Between the fold joint and the rotor pod of a drone's front arm, a straight member 295 mm long has to carry up to 61 N of lift, which acts 337 mm from its inner end. About 0.8 kg sits at that point, the whole arm is held 516 mm inboard of it, and the rotors turn at 30 to 34 Hz in hover, a range that the arm's first bending mode must stay above. Six wires run inside it, a fitting with a tapped M3 hole 8 mm from the member's end plugs into each end, and a printed fairing that narrows to 48 mm outside, with a wall of about 1 mm, slides over it; the yearly need is 40.

Strength is easy here, so stiffness chooses the section. A 45 x 1 mm tube is about the largest that the fairing can cover. Its second moment is 33,500 mm⁴. If the whole 516 mm had this section, it would give 50 N/mm at the rotors, and 0.8 kg on that swings at about 40 Hz. A 40 x 1 mm tube would come to 33 Hz, inside the hover range.

Lift bends the tube with 20 N m at its inner screw hole. That is 13 MPa, or about 40 MPa at the hole's edge, far below the yield of 6061-T6.

The spar is stock tube, sawn to 295 mm. One 3.1 mm hole, 8 mm from each end, takes a set screw that sits flush and acts as a dowel for the bonded fitting. Both holes lie on one line, so the fittings at the two ends stand true to each other.

The part in build123d (millimetres):

```python
"""Arm spar. X runs outward from the drone's centre, so the spar's inner end lies at X = 278."""

from build123d import *

POD_CIRCLE = 1230
POD_X = POD_CIRCLE / 2
SEAM = 275  # where each arm begins
COLLAR = 26  # length of the fold socket, between shoulder and arm
SPAR_D, SPAR_WALL = 45, 1  # the arms' first modes, near 41 Hz
SPAR_START = {"right": 99, "left": 99, "tail": 115}  # the tail's tube begins behind the battery
SPIGOT_SCREW = 8
SPIGOT_HOLE = 3.1
FLANGE_L = 3
HEAD_X = -42
SPARS = {"tail": (SPAR_START["tail"], POD_X + HEAD_X), "stub": (SPAR_START["left"], SEAM - COLLAR), "arm": (SEAM + FLANGE_L, POD_X + HEAD_X)}  # from, to


def spigot_screws(kind):
    """At each end of a spar, a set screw goes in flush and wet with epoxy: as a dowel it clocks the fitting, and backs up its bond."""
    start, end = SPARS[kind]
    return start + SPIGOT_SCREW, end - SPIGOT_SCREW


kind = "arm"

start, end = SPARS[kind]
with BuildPart() as tube:
    with BuildSketch(Plane.YZ.offset(start)):
        Circle(SPAR_D / 2)
        Circle(SPAR_D / 2 - SPAR_WALL, mode=Mode.SUBTRACT)
    extrude(amount=end - start)
    with Locations(*[(x, 0, SPAR_D / 2) for x in spigot_screws(kind)]):
        Hole(SPIGOT_HOLE / 2, 2 * SPAR_WALL)

result = tube.part
```
